- Job: front and rear member of the welded stand of a gun washer. One pair carries the tank; the same piece ties the stand at mid-height.
- Stand: 510 mm wide and 400 mm deep outside. At each end the rail meets a side rail at right angles, in the same plane.
- Uprights: 40 x 40 x 3 mm steel angle at the corners. They end under the rail and, at mid-height, start again on top of it.
- Tank, measured from the stand's centre line: its ledge is flat between 172 and 185 mm. Above the ledge the tank widens, to 193.4 mm at 22 mm up. It must be kept from sliding off, with 3 mm or more of play.
- Load: up to 200 N on each rail, its share of tank, contents and lid.
- Workshop floor, solvent splashes.
- 4,000 a year.

The rail needs a ledge under the tank and a fence beside it, and an angle gives both in one stock section. I take 25 x 25 x 3 mm mild steel. The flat flange reaches in to 175 mm from the centre line, so the tank's ledge overlaps it. The upright flange's inner face is at 197 mm, which leaves 3.6 mm of play.

Taking all 200 N at mid-span, the moment is 200 x 510 / 4 = 25,500 N mm. With a section modulus of about 465 mm³ that is 55 MPa, low for S235.

Both ends are mitred at 45 degrees, so the flat flanges of neighbouring rails close into a flush frame. There are no holes. Turned over, the same piece serves at mid-height, so one saw setting makes all four. It is welded in the jig and powder coated with the stand.

The model, in CadQuery:

```python
"""Long rail, drawn standing on end: z runs along it.

Under the tank, x points inward from the stand's outer face, 200 mm from the
centre line, and y points up from the flat flange's underside.
"""

import cadquery as cq

STAND_W = 510
RAIL = 25
ANGLE_T = 3

# 45 degree mitres at both ends, longest along the x = 0 face
mitred = (
    cq.Workplane("XZ")
    .polyline([(0, 0), (RAIL, RAIL), (RAIL, STAND_W - RAIL), (0, STAND_W)])
    .close()
    .extrude(-RAIL)
)

result = (
    cq.Workplane("XY")
    .polyline([(0, 0), (RAIL, 0), (RAIL, ANGLE_T), (ANGLE_T, ANGLE_T), (ANGLE_T, RAIL), (0, RAIL)])
    .close()
    .extrude(STAND_W)
    .intersect(mitred)
)
```
